- Makes the end of a frame's cross member removable: it sits between the member and the side rail that it meets.
- Cross member: 60 x 120 mm tube, which meets this piece square at its centre, the datum, and stays on it for good.
- Side rail: a flat side 120 mm high, level with the member, with sleeves for M12 bolts at mid-height, 58 mm either side of the datum.
- Nuts go on from the member's side and need room for a spanner.
- A pedestal stands 100 mm from the datum on one side. A shelf lies on top of the member and the rail, so nothing may rise above them.
- Load: 1.2 kN down and up to 300 N m of twist about the member's axis.
- 120 a year; painted steelwork, indoors.

A flat flange is all this joint needs: 10 mm S235, laser-cut, 160 x 120 mm with 3 mm corners.

The height equals the tube's, so the top stays flush under the shelf. The width leaves 22 mm from each bolt's centre to the edge and 20 mm to the pedestal. The bolts sit 28 mm from the tube's sides, so an M12 nut still has about 17 mm beside it, less the weld.

Twist governs the bolts. 300 N m over their 116 mm spacing is 2.6 kN each, plus 0.6 kN of the downward load: 3.2 kN. An M12 bolt tightened to about 30 kN holds 4.5 kN by friction at 0.15, so the joint does not slip and the holes can have normal clearance, 13.5 mm. That clearance also takes up small errors in a welded frame.

The model, in FreeCAD:

```python
"""Cross plate."""

import FreeCAD as App
import Part
from FreeCAD import Vector

SIDES = (-1, 1)
CLEAR = {4: 4.5, 5: 5.5, 6: 6.6, 8: 9, 10: 11, 12: 13.5, 16: 17.5}  # ISO 273 clearance holes
PLATE_T = 10
SIDE_RAIL = (60, 120, 5)
CROSS_PLATE_W = 160
CROSS_BOLTS = 116


def grid(w, h, x=0, y=0):
    """The corners of a rectangle about (x, y); two points if a side is 0."""
    return sorted({(x + i * w / 2, y + k * h / 2) for i in SIDES for k in SIDES})


def plate(w, h, t, radius, *patterns):
    """A rectangular plate about its middle; each pattern is a hole size and its spots."""
    piece = Part.makeBox(w, h, t, Vector(-w / 2, -h / 2, 0))
    corners = [e for e in piece.Edges if e.BoundBox.ZLength > t / 2]
    piece = piece.makeFillet(radius, corners)
    for d, spots in patterns:
        for x, y in spots:
            piece = piece.cut(Part.makeCylinder(d / 2, t + 2, Vector(x, y, -1)))
    return piece


result = plate(CROSS_PLATE_W, SIDE_RAIL[1], PLATE_T, 3, (CLEAR[12], grid(CROSS_BOLTS, 0)))
Part.show(result)
```
